- Pitch control surface behind the right half of a drone's tailplane; 1,000 a year.
- Datum: hinge line; x outward from the aircraft's centre.
- The tailplane's face is 1.6 mm ahead of the hinge line. Its tip closes the bay at x = 273.5.
- The surface continues a symmetrical section: ±7.4 mm at the hinge line inboard and ±6.4 mm outboard, down to a 3.4 mm edge about 57 to 48 mm behind.
- Inboard it meets a hard plastic end piece along a slanted line, from x = 76 at the hinge to 81 at the trailing edge.
- Two hinges at x = 130 and 244, with 3 mm legs reaching 15 mm back.
- A horn with a 44 x 16 mm foot is glued underneath at x = 104, 4 mm below the hinge line and 6 to 22 mm behind it. The pushrod pulls or pushes on it straight below the hinge line and 14 mm below the foot's glued face, with up to 22 N at neutral and 26 N at 28° up, where the servo's arm stands aslant.
- Travel: 28° up, 22° down.

At under 15 mm thick the elevator is moulded as solid foam, parted in its chord plane. It ends at x = 272, which leaves 1.5 mm to the tailplane's tip.

The nose starts 1.6 mm behind the hinge line and is bevelled 12° both ways. At 28° the deepest corner still clears the tailplane by about 1 mm.

The horn sits in a flat recess. Its foot is held by glue alone, which keeps the upper skin whole. The rod peels it hardest with the surface 28° up. Its eye lies 14 mm below the foot's face and 14 mm ahead of the foot's middle, so the 26 N then have a lever of 14 x (cos 28° + sin 28°) = 18.9 mm, which is 492 N mm. Over a 44 x 16 mm foot (1,877 mm³) that peels the foam with 0.26 MPa. The 12 N that pull straight off the foot's 704 mm² add 0.017 MPa. That makes 0.28 MPa, a value to prove on samples.

The inner end is cut on the slant to give the end piece its glue face. The two hinge holes run across the mould's draw and are drilled.

The model, in build123d:

```python
"""Right elevator. y points to the nose and z up; the brief's hinge line lies at y = -972, z = 0."""

import math
from functools import cache
from build123d import *

ADD, CUT, KEEP = Mode.ADD, Mode.SUBTRACT, Mode.INTERSECT
FOOT = (Align.CENTER, Align.CENTER, Align.MIN)
Y = Vector(0, 1, 0)
Z = Vector(0, 0, 1)
PLAN = Plane.XY
SIDE = Plane.YZ
SIDES = (1, -1)  # right, left
EDGE = 3.4
TAILPLANE_Z, TAIL_HALF, SEAT_X = 88, 0.052, 44
TAIL_ROWS = [(SEAT_X, -802, -1031), (290, -846, -1019)]  # x, leading edge, trailing edge
TAIL_TIP = [TAIL_ROWS[-1], (308, -852, -1018), (322, -863, -1017), (332, -879, -1017), (338, -900, -1016),
            (341, -925, -1016), (343, -950, -1016)]
WEDGE = [(63, -802), (81, -1031)]  # the line in which the black root fittings meet the foam
HINGE_GAP = 1.6
BEVEL = 12
ELEVATOR_AT, ELEVATOR_END, ELEVATOR_HINGES = (104, -972, TAILPLANE_Z), 272, (26, 140)
HINGE_D, HINGE_LEGS = 3, (20, 15)  # pinned point hinges
HORN_BASE = (44, -6, -22)
HORN_SEAT = -4
HORN_PEG_X = 16
BACK_PLATE, BACK_PLATE_SEAT = (38, 17, 2), Pos(0, -14, 4.2) * Rot(9, 0, 0)


def tan(degrees):
    return math.tan(math.radians(degrees))


def at(origin, z_dir, x_dir=None):
    return Location(Plane(Vector(origin), x_dir=x_dir, z_dir=z_dir))


def point(place, *xyz):
    return (place * Pos(*xyz)).position


def way(place, direction):
    return point(place, *direction) - place.position


def between(a, b, first):
    """The row that lies in a straight line between two rows, at that value of their first column."""
    return [u + (v - u) * (first - a[0]) / (b[0] - a[0]) for u, v in zip(a, b)]


def along(rows, first):
    """The row at that value of the first column, on fair curves that never overshoot the given rows."""
    steps = [b[0] - a[0] for a, b in zip(rows, rows[1:])]
    rates = [[(v - u) / h for u, v in zip(a, b)] for a, b, h in zip(rows, rows[1:], steps)]
    inner = [[2 * p * q / (p + q) if p * q > 0 else 0 for p, q in zip(a, b)] for a, b in zip(rates, rates[1:])]
    slopes = [rates[0], *inner, rates[-1]]
    k = min(max(sum((first - row[0]) * steps[0] >= 0 for row in rows) - 1, 0), len(steps) - 1)
    t, h = (first - rows[k][0]) / steps[k], steps[k]
    return [(1 + 2 * t) * (1 - t) ** 2 * a + t * (1 - t) ** 2 * h * p + t * t * (3 - 2 * t) * b + t * t * (t - 1) * h * q
            for a, b, p, q in zip(rows[k], rows[k + 1], slopes[k], slopes[k + 1])]


def faired(rows):
    """The rows, with one more between each two."""
    numbered = [(k, *row) for k, row in enumerate(rows)]
    return [along(numbered, k / 2)[1:] for k in range(2 * len(rows) - 1)]


def outline(*corners):
    """A sketch through corners (u, v) or (u, v, radius)."""
    area = sum(a[0] * b[1] - a[1] * b[0] for a, b in zip(corners, corners[1:] + corners[:1]))
    with BuildSketch() as sketch:
        Polygon(*[tuple(c[:2]) for c in (corners if area > 0 else corners[::-1])], align=None)
        for u, v, radius in (c for c in corners if len(c) == 3):
            fillet(sketch.vertices().sort_by_distance((u, v, 0))[0], radius)
    return sketch.sketch


def oblong(u0, u1, v0, v1, radius=0):
    return outline(*[c + (radius,) * bool(radius) for c in ((u0, v0), (u1, v0), (u1, v1), (u0, v1))])


def centred(width, length, radius=0):
    return oblong(-width / 2, width / 2, -length / 2, length / 2, radius)


def prism(sketch, plane, start, end, mode=ADD, draft=0):
    """Extrudes a sketch on a plane from one height to another; with draft it narrows on the way."""
    sense = math.copysign(1, end - start)
    for face in (plane.offset(start) * sketch).faces():
        extrude(face if face.normal_at().dot(plane.z_dir) * sense > 0 else -face, abs(end - start), taper=draft, mode=mode)


def block(x0, x1, y0, y1, z0, z1, mode=ADD):
    with Locations(((x0 + x1) / 2, (y0 + y1) / 2, (z0 + z1) / 2)):
        Box(abs(x1 - x0), abs(y1 - y0), abs(z1 - z0), mode=mode)


def peg(start, direction, d, length, mode=ADD, draft=0):
    """A round boss, or with CUT a hole; with draft it narrows on the way."""
    with Locations(at(start, direction)):
        if draft:
            Cone(d / 2, d / 2 - length * tan(draft), length, align=FOOT, mode=mode)
        else:
            Cylinder(d / 2, length, align=FOOT, mode=mode)


def drill(holes):
    """Drills holes (start, direction, diameter, depth), each ending in the drill's point."""
    with BuildPart() as bits:
        for start, direction, d, depth in holes:
            section = outline((0, 0), (d / 2, 0), (d / 2, depth), (0, depth + 0.3 * d))
            revolve(at(start, direction) * (Plane.XZ * section), Axis(start, direction))
    add(bits.part, mode=CUT)


def lofted(section, *runs):
    """One solid, lofted through each run of rows."""
    with BuildPart() as solid:
        for rows in runs:
            loft([section(*row) for row in rows])
    return solid.part


def ordinate(t, depth, edge=EDGE):
    """Height of an aerofoil's surface over the chord at the part t of it (NACA four-digit thickness)."""
    return depth * (2.969 * math.sqrt(t) - 1.26 * t - 3.516 * t ** 2 + 2.843 * t ** 3 - 1.036 * t ** 4) + edge / 2 * t


def foil(lead, trail, up, low, rise=0, edge=EDGE):
    """An aerofoil in (y, z); without low, only what lies above the chord."""
    parts = [(k / 10) ** 2 for k in range(11)]
    upper = [Vector(lead + (trail - lead) * t, rise + ordinate(t, up, edge)) for t in parts]
    lower = [Vector(lead + (trail - lead) * t, rise - (ordinate(t, low, edge) if low else 0)) for t in parts]
    under = Edge.make_spline(lower, parameters=list(range(11))) if low else Edge.make_line(lower[0], lower[-1])
    return Face(Wire([Edge.make_spline(upper, parameters=list(range(11))), under, Edge.make_line(upper[-1], lower[-1])]))


def tail_shape(lead, trail):
    return lead, trail, TAIL_HALF * (lead - trail), TAIL_HALF * (lead - trail)


@cache
def tailplane_skin():
    return lofted(lambda x, lead, trail: SIDE.offset(x) * foil(*tail_shape(lead, trail)), TAIL_ROWS, faired(TAIL_TIP))


ELEVATOR = Pos(ELEVATOR_AT[:2])


def wedge_x(y):
    return between(*[corner[::-1] for corner in WEDGE], y)[1]


def inboard_of_wedge(shift=0):
    """The plan of all that lies inboard of the tailplane's foam."""
    ys = (WEDGE[0][1] + 20, WEDGE[1][1] - 20)
    return outline((0, ys[0]), *[(wedge_x(y) + shift, y) for y in ys], (0, ys[1]))


def surface_nose(span):
    """All that a control surface may fill behind its hinge line: its nose is bevelled both ways."""
    back = -HINGE_GAP - 30 * tan(BEVEL)
    with BuildPart() as room:
        prism(outline((-HINGE_GAP, 0), (back, 30), (-120, 30), (-120, -30), (back, -30)), SIDE, *span)
    return room.part


def horn_seats(backed):
    """The recess for the horn, and if it is backed, for the back plate and its pegs."""
    width, front, back = HORN_BASE
    with BuildPart() as seats:
        block(-width / 2 - 0.2, width / 2 + 0.2, back - 0.2, front + 0.2, -20, HORN_SEAT)
        if backed:
            prism(centred(BACK_PLATE[0] + 0.4, BACK_PLATE[1] + 0.4, 2), Plane(BACK_PLATE_SEAT), 0, 15)
            for s in SIDES:
                peg((s * HORN_PEG_X, (front + back) / 2, -10), Z, 2.8, 20)
    return seats.part


def hinge_holes(frame, hinges, sense):
    """Holes for the hinges' legs: sense 1 in the fixed part, -1 in the surface."""
    return [(point(frame, x, 0, 0), way(frame, sense * Y), HINGE_D, HINGE_LEGS[sense < 0] + 0.5) for x in hinges]


def drilled(moulding, holes):
    with BuildPart() as piece:
        add(moulding)
        drill(holes)
    return piece.part


TAILPLANE_HOLES, ELEVATOR_HOLES = (hinge_holes(ELEVATOR, ELEVATOR_HINGES, sense) for sense in SIDES)


@cache
def elevator_moulding():
    with BuildPart() as elevator:
        add(tailplane_skin())
        add(ELEVATOR * surface_nose((-ELEVATOR_AT[0], ELEVATOR_END - ELEVATOR_AT[0])), mode=KEEP)
        prism(inboard_of_wedge(), PLAN, -20, 20, CUT)
        add(ELEVATOR * horn_seats(False), mode=CUT)
    return elevator.part


@cache
def make_right_elevator():
    return drilled(elevator_moulding(), ELEVATOR_HOLES)


result = make_right_elevator()
```
